- Floor of the air cylinder on a small vent valve: it carries the cylinder cap, leads pilot air in and seals the stem.
- Datum: its underside, on the stem axis; angles from the air inlet.
- Bonnet below: M14 x 1, reaching up to 4 mm, with a lock nut under the datum.
- Stem: 4.9 mm, with a 1 mm O-ring on a 3.3 mm root at 8.5 mm. It rises 1.2 mm and is fitted from above. Leakage below this ring must escape.
- Piston: runs in the cap's 22 mm bore, underside at 12.5 mm when shut. It mustn't rest on the base.
- Cap: 41 mm across, rim at 11 mm, with a centring recess of 29 x 1 mm. An O-ring of 26 mm outside diameter seals at 12 mm. Two M2.5 x 16 screws enter it from below, on a 34 mm circle at 70° and 250°.
- Air: M5 elbow with an 8.5 mm seal face, 4 to 6 bar.
- 300 a year, dry of resist.

Everything but the air passages and screw holes lies on one axis, so the base is turned from bar. It stays dry of resist, which allows 6061, quicker to cut than stainless steel.

Air enters at the side, 5 mm up, where a spotted flat takes the elbow's seal. A 2 mm hole leads to a riser 9.5 mm from the axis. There it clears the M14 thread by 1.5 mm and still opens under the piston.

The 1 mm pilot centres the cap. Its top, at 12 mm, stays 0.5 mm below the piston, so the spring's force reaches the valve's seat.

The 5 mm stem bore starts at 7 mm, above the bonnet's end. The room between them vents along the unsealed thread. The bore's top opens to 5.7 mm, to let the O-ring in.

At 6 bar, air parts base and cap with 0.6 x 531 = 319 N, or 160 N a screw. On an M2.5 screw's 3.4 mm² that is 47 MPa. The heads are sunk 2.7 mm.

The model, in build123d:

```python
"""Actuator base."""

from math import cos, radians, sin, tan
from build123d import *

CLEAR = {2.5: 2.9, 3: 3.4, 4: 4.5}
COARSE = {2.5: 0.45, 3: 0.5, 4: 0.7, 5: 0.8}
FINE = 1
JOINT = 14
STEM_D = 5
ACT_D = 41
ACT_BASE_L = 11
ACT_SCREWS = 34
ACT_COUNTERBORE = (5, 2.7)
AIR_Z = 5
ACT_THREAD = 5.5
ACT_CORE = 7
ACT_PILOT = 29
ACT_PILOT_H = 1
AIR_SPOT = 9
AIR_TAP = 5.2
AIR_HOLE = 2
AIR_RISER = 9.5
LEAD_IN = 0.6
ACT_FLOOR = ACT_BASE_L + ACT_PILOT_H
CUT = Mode.SUBTRACT
UP = (Align.CENTER, Align.CENTER, Align.MIN)
FLIP = Rot(180, 0, 0)


def polar(d, *angles, at=(0, 0)):
    return [(at[0] + d / 2 * cos(radians(a)), at[1] + d / 2 * sin(radians(a))) for a in angles]


def frame(origin, z, x=None):
    return Plane(origin, x_dir=x, z_dir=z).location


def rod(d, z0, z1, mode=Mode.ADD):
    with Locations((0, 0, min(z0, z1))):
        Cylinder(d / 2, abs(z1 - z0), align=UP, mode=mode)


def cone(d0, z0, d1, z1, mode=Mode.ADD):
    with Locations((0, 0, z0)):
        Cone(d0 / 2, d1 / 2, z1 - z0, align=UP, mode=mode)


def drilled(d, depth):
    """A blind hole with its point, down from the current places."""
    rod(d, -depth, 0, CUT)
    cone(0, -depth - d / 2 / tan(radians(59)), d, -depth, CUT)


def tapped(d, depth, pitch=None):
    pitch = pitch or COARSE[d]
    rod(d, -depth, 0, CUT)
    drilled(d - pitch, depth + 2 * pitch)


def rim(part, d, z):
    """The circular edge of that diameter and height."""
    return [e for e in part.edges().filter_by(GeomType.CIRCLE) if abs(2 * e.radius - d) < 1e-3 and abs(e.arc_center.Z - z) < 1e-3]


ACT_HOLES = polar(ACT_SCREWS, 70, 250)
AIR_PORT = frame((ACT_D / 2 - 0.6, 0, AIR_Z), (1, 0, 0), (0, 0, 1))
STEM_MOUTH = STEM_D + 2 * LEAD_IN * tan(radians(30))


def stem_bore(top):
    Hole(STEM_D / 2)
    cone(STEM_D, top - LEAD_IN, STEM_MOUTH, top, CUT)


with BuildPart() as p:
    rod(ACT_D, 0, ACT_BASE_L)
    chamfer(rim(p, ACT_D, 0) + rim(p, ACT_D, ACT_BASE_L), 0.3)
    rod(ACT_PILOT - 0.05, ACT_BASE_L, ACT_FLOOR)
    rod(JOINT, 0, ACT_THREAD, CUT)
    rod(JOINT - FINE, 0, ACT_CORE, CUT)
    stem_bore(ACT_FLOOR)
    with Locations((AIR_RISER, 0, ACT_FLOOR)):
        drilled(AIR_HOLE, ACT_FLOOR - AIR_Z + AIR_HOLE / 2)
    with Locations(*[Pos(at) * FLIP for at in ACT_HOLES]):
        CounterBoreHole(CLEAR[2.5] / 2, ACT_COUNTERBORE[0] / 2, ACT_COUNTERBORE[1])
    with Locations(AIR_PORT):
        rod(AIR_SPOT, 0, 1, CUT)
        tapped(5, AIR_TAP)
        drilled(AIR_HOLE, AIR_PORT.position.X - AIR_RISER)

result = p.part
```
